- One side of a square frame that keeps a vacuum chamber's thin walls from caving in. Four alike make a frame; each chamber has two frames, so 4,000 pieces are needed a year.
- Chamber outside: 463 mm square, corners R28, stainless 304, at 250 °C.
- Distances from the chamber's mouth: frames centred at 144 and 304 mm; flat heaters leave 111 to 170 and 270 to 329 mm free; the rear wall is at 457 mm.
- Atmospheric pressure, 0.1013 MPa, acts on the walls.
- Insulation outside the walls is 76 mm thick and should cover the frame too.
- On the roof, an M8 weld nut with a 10.4 mm pilot sits at mid-length, for an eye bolt; two of them lift 61 kg.
- On each upright side a 30 mm wide leg is welded, carrying 415 N.
- Water must drain out after the chamber is washed.

The rear frame carries the wall from halfway to its neighbours, 156.5 mm: 0.1013 × 156.5 = 15.9 N/mm. In a square frame this bends the corners twice as hard as the middles, so the corners shape the part.

It is a channel, 40 mm wide and deep, in 2.5 mm stainless 304, its legs toward the wall. The legs follow the chamber round its R28 corner and end in a 45° mitre, where they are 61 mm deep. Legs of a plain 40 mm would leave an 11.6 mm gap there.

At mid-side the moment is 15.9 × 514² / 24 = 175,000 N·mm. The channel alone, less its hole, has about 1,770 mm³: 99 MPa, against about 120 for hot 304. The wall welded to it helps further. At the mitre the moment is double, 350,000 N·mm. The two legs alone, 61 mm deep, have 2 × 2.5 × 61² / 6 = 3,100 mm³ there: 113 MPa. That leaves nothing for gaps in the weld, so the mitres are welded through over their full length. A depth of 40 mm leaves 36 mm of insulation outside.

One 10.5 mm hole serves as drain or nut seat, so all eight are alike. They are laser-cut, folded, stitch-welded to the walls, welded through at the mitres, and passivated with the chamber.

The part in build123d (millimetres):

```python
"""Hoop rib. Four of them close to a frame; their mitred legs follow the chamber round its corners, where the frame is bent most"""

import math
from build123d import *

CHAMBER = 457
CORNER_R = 25
WALL = 3
OUTER = CHAMBER / 2 + WALL
RIB = 40
RIB_T = 2.5
SLING_HOLE = 10.5
Z = Vector(0, 0, 1)
UP = (Align.CENTER, Align.CENTER, Align.MIN)


def outline(*corners):
    """A face through corners (x, y) or (x, y, radius)."""
    with BuildSketch() as shape:
        Polygon(*[c[:2] for c in corners], align=None)
        for x, y, radius in (c for c in corners if len(c) > 2):
            fillet(shape.vertices().sort_by_distance((x, y, 0))[0], radius)
    return shape.sketch


def folded(thickness, *points):
    """Section of bent sheet. The points follow one face; the metal lies to their left."""
    points = [Vector(p) for p in points]
    lefts = [Z.cross((b - a).normalized()) for a, b in zip(points, points[1:])]
    near, far = [], []
    for point, before, after in zip(points, [lefts[0], *lefts], [*lefts, lefts[-1]]):
        other = point + (before + after) * (thickness / (1 + before.dot(after)))
        turn = before.cross(after).Z
        radii = ((), ()) if abs(turn) < 1e-6 else ((2 * thickness,), (thickness,))[:: 1 if turn > 0 else -1]
        near.append((point.X, point.Y, *radii[0]))
        far.append((other.X, other.Y, *radii[1]))
    return outline(*near, *far[::-1])


def run(start, end, section):
    """Extrudes a section along a level edge; the section's x points to the left of the edge, its y up."""
    way = Vector(end) - Vector(start)
    extrude(Plane(start, x_dir=Z.cross(way), z_dir=way) * section, amount=way.length, dir=way.normalized())


def bores(diameter, points, span, plane=Plane.XY, mode=Mode.SUBTRACT):
    """Round holes, or bosses, at points of a plane, between two heights over it."""
    with Locations(*[plane.location * Pos(u, v, min(span)) for u, v in points]):
        Cylinder(diameter / 2, abs(span[1] - span[0]), align=UP, mode=mode)


def slab(width, height, radius, span, points=((0, 0),), plane=Plane.XY, mode=Mode.ADD, taper=0):
    """Rectangles with round corners at points of a plane, from the first height over it to the second."""
    with BuildSketch(plane.offset(span[0])) as shape:
        with Locations(*points):
            RectangleRounded(width, height, radius) if radius else Rectangle(width, height)
    extrude(shape.sketch, amount=abs(span[1] - span[0]), dir=plane.z_dir * math.copysign(1, span[1] - span[0]), taper=taper, mode=mode)


def channel(length, width, height, thickness):
    """A folded channel along x, its web on z = 0 and its legs up."""
    run((-length / 2, 0), (length / 2, 0), folded(thickness, (-width / 2, height), (-width / 2, 0), (width / 2, 0), (width / 2, height)))


end, bend = OUTER + RIB - 2 * RIB_T, CORNER_R + WALL
with BuildPart() as part:
    channel(2 * end, RIB, RIB + bend / 2, RIB_T)
    with BuildSketch(Plane.XZ) as side:
        Polygon((-OUTER - RIB, 0), (OUTER + RIB, 0), (OUTER - bend, RIB + bend), (bend - OUTER, RIB + bend), align=None)
        with Locations((0, RIB + OUTER)):
            RectangleRounded(2 * OUTER, 2 * OUTER, bend, mode=Mode.SUBTRACT)
    extrude(side.sketch, amount=RIB, both=True, mode=Mode.INTERSECT)
    slab(2 * (end + RIB_T), RIB - 4 * RIB_T, 0, (0, RIB_T))
    bores(SLING_HOLE, [(0, 0)], (0, RIB_T))  # a drain; on the roof it takes the nut for an eye bolt

result = part.part
```
